- Job: the still side of a slot in a robot's comb gripper. A moving finger presses a flat pack against it.
- Datum: the underside of the comb plate, and the face that the pack touches.
- Fixing: four M4 screws from above, 17 mm behind that face, at 36 and 164 mm either side of the middle. There is no access for a spanner below.
- Packs are up to 300 mm wide and need guiding to at least 100 mm below the plate.
- Push: centred 65 mm below the plate, normally 118 N; 990 N if only one slot is filled and the air rises to 6 bar.
- Behind: the next slot's moving finger comes to 7 mm behind the touching face. Its top edge is 9 mm below the plate.
- Packs must not be cut or marked.
- 4,000 a year.

Thin, wide and stiff enough for one bad case: that points to bent sheet. A 4 mm blank of 5052-H32 is laser-cut and folded once. This alloy takes a 5 mm inner radius without cracking.

The worst push bends the blade with 990 × 65 = 64 N m. Over 356 × 4 mm that is 68 MPa, and 72 along the row of screw holes, a little over a third of yield. The blade leaves 3 mm to the moving finger behind it.

The 26 mm flange points backwards, away from the pack, so the push presses its free edge up against the plate. It is 4 mm deep and clears the finger that passes below. Clinch nuts in its four 5.4 mm holes do without a spanner.

The blade reaches 113 mm down, except at a notch in the middle, 70 mm wide and 24 high, so it guides a pack on either side of that. Its lower corners have a 14 mm radius, and all edges are deburred by hand, so packs slide in unmarked.

The part in CadQuery (millimetres):

```python
"""Fixed finger."""

import cadquery as cq

BEND_R = {2: 2, 3: 4, 4: 5, 5: 6, 6: 8}  # sheet: inner radius
COMB_D = 356
FINGER_T = 4
FINGER_H = 113
FINGER_FLANGE = 26
FINGER_HOLE = 17
FINGER_SCREWS, FINGER_NOTCH, FINGER_CORNER = (-164, -36, 36, 164), (70, 24), 14
CLINCH = {4: (5.4, 7.9, 2), 6: (8.7, 11, 4)}  # self-clinching nuts: hole, diameter, height

t = FINGER_T
notch_y, notch_z = FINGER_NOTCH[0] / 2, FINGER_NOTCH[1] - FINGER_H

# the bent sheet: flange on top, blade hanging down
finger = (
    cq.Workplane("XZ")
    .polyline([(0, 0), (FINGER_FLANGE, 0), (FINGER_FLANGE, -t), (t, -t), (t, -FINGER_H), (0, -FINGER_H)])
    .close()
    .extrude(COMB_D / 2, both=True)
    .edges("|Y").edges(cq.selectors.NearestToPointSelector((0, 0, 0))).fillet(BEND_R[t] + t)
    .edges("|Y").edges(cq.selectors.NearestToPointSelector((t, 0, -t))).fillet(BEND_R[t])
    .edges("|X").edges("<Z").fillet(FINGER_CORNER)
)

# the notch in the blade's lower edge, mouth and root rounded
finger = (
    finger.copyWorkplane(cq.Workplane("YZ"))
    .polyline([(-notch_y, -FINGER_H), (-notch_y + 14, notch_z), (notch_y - 14, notch_z), (notch_y, -FINGER_H)])
    .close()
    .cutBlind(t)
    .edges("|X")
    .edges(cq.selectors.BoxSelector((-1, -notch_y - 1, -FINGER_H - 1), (t + 1, notch_y + 1, -FINGER_H + 1)))
    .fillet(5)
    .edges("|X")
    .edges(cq.selectors.BoxSelector((-1, -notch_y, notch_z - 1), (t + 1, notch_y, notch_z + 1)))
    .fillet(8)
)

# holes for the self-clinching nuts
finger = (
    finger.copyWorkplane(cq.Workplane("XY"))
    .pushPoints([(FINGER_HOLE, y) for y in FINGER_SCREWS])
    .hole(CLINCH[4][0], t)
)

result = finger
```
